A wheel axle runs in two bores, one in each half of its housing. This part is the axle's inner end, away from the wheel. Depths are from the housing's split.
- It turns in a 7.2 mm bore from 8 to 10 mm deep, in a wall whose inner face is at 8. A 0.3 mm chamfer widens the bore to 7.8 mm at that face. The load is about 6 N.
- It is fixed to a hardened 2 mm pin that ends 8 mm deep and carries the rest of the axle.
- A loose gear on that pin reaches 0.8 mm deep.
- Pushing a wheel on sends up to 50 N along the pin into this part.
- Another gear, 18.2 mm in diameter, turns about a line 12 mm away, from 2.1 to 4.5 mm deep.
- The free end should offer the hobby shaft pattern for add-ons: 5.4 mm round, flats 3.7 mm apart, to 18.5 mm.
- 8,000 a year.

The neighbouring gear comes within 12 − 9.1 = 2.9 mm of the axle's centre. That limits the sleeve round the pin to a radius of about 2.5 mm, which leaves some 0.4 mm of air. Only past the gear can the part grow: first to a thrust collar of 9.2 mm diameter, then to a 7 mm journal.

The collar takes the push of a wheel going on. It bears on a ring of about 19 mm², so 50 N makes 2.7 MPa. For that to work, the pin must bottom in its bore and not slide, so the bore stops at 8 mm. The same stop leaves the loose gear 0.15 mm of play on this side.

Acetal suits a journal that runs directly in a plastic bore, here at about 0.5 MPa. The part is injection moulded, with the mould parted under the collar. The flatted end has 0.6° of draft and is cored from its tip.

CAD program (CadQuery, mm):

```python
"""Stub shaft."""

import math

import cadquery as cq

BOX_W = 18.8
BOX_WALL = 1.4
BOX_INSIDE = BOX_W / 2 - BOX_WALL
DRAFT = 0.6
JOURNAL_D = 7
END_PLAY = 0.15
LEAD_IN, COLLAR_R, COLLAR_T = 0.3, 4.6, 0.8
SHAFT_D, SHAFT_FLATS, SHAFT_SHOULDER, SHAFT_END, SHAFT_CHAMFER = 5.4, 3.7, 10.4, 18.5, 0.5  # the standard TT wheel shaft
PIN_BORE = 1.95
PIN_FLOOR = 1.2
AXLE_PIN = (-8, 12)
SECOND_Z = (-0.8, 1.4, 5.05)


def flatted(d, flats, z):
    """A circle with two flats, which face along y."""
    r, y = d / 2, flats / 2
    x = math.sqrt(r**2 - y**2)
    return (
        cq.Workplane("XY", origin=(0, 0, z))
        .moveTo(-x, -y)
        .lineTo(x, -y)
        .threePointArc((r, 0), (x, y))
        .lineTo(-x, y)
        .threePointArc((-r, 0), (-x, -y))
        .close()
    )


def lead_in(d, z):
    """The chamfer on the mouth, at z, of a bore that runs up from there."""
    return cq.Workplane(obj=cq.Solid.makeCone(d / 2 + LEAD_IN, d / 2, LEAD_IN, pnt=cq.Vector(0, 0, z)))


COLLAR_Z = (BOX_INSIDE - END_PLAY - COLLAR_T, BOX_INSIDE - END_PLAY)
start = END_PLAY - SECOND_Z[0]
pin_end = -AXLE_PIN[0]

journal = JOURNAL_D / 2
end = (
    flatted(SHAFT_D, SHAFT_FLATS, SHAFT_SHOULDER)
    .extrude(SHAFT_END - SHAFT_SHOULDER, taper=DRAFT)
    .faces(">Z")
    .edges()
    .chamfer(SHAFT_CHAMFER)
)
socket_depth = SHAFT_END - pin_end - PIN_FLOOR
socket = cq.Workplane(
    obj=cq.Solid.makeCone(0.7, 0.82, socket_depth, pnt=cq.Vector(0, 0, SHAFT_END - socket_depth))
)

shaft = (
    cq.Workplane("XZ")
    .polyline([
        (0, start),
        (2.4, start),
        (2.4 + (COLLAR_Z[0] - start) / 50, COLLAR_Z[0]),
        (COLLAR_R, COLLAR_Z[0]),
        (COLLAR_R, COLLAR_Z[1]),
        (journal, COLLAR_Z[1]),
        (journal, SHAFT_SHOULDER - LEAD_IN),
        (journal - LEAD_IN, SHAFT_SHOULDER),
        (0, SHAFT_SHOULDER),
    ])
    .close()
    .revolve(360, (0, 0), (0, 1))
    .union(end)
    .cut(cq.Workplane("XY").circle(PIN_BORE / 2).extrude(pin_end))
    .cut(lead_in(PIN_BORE, start))
    .cut(socket)
)

result = shaft
```
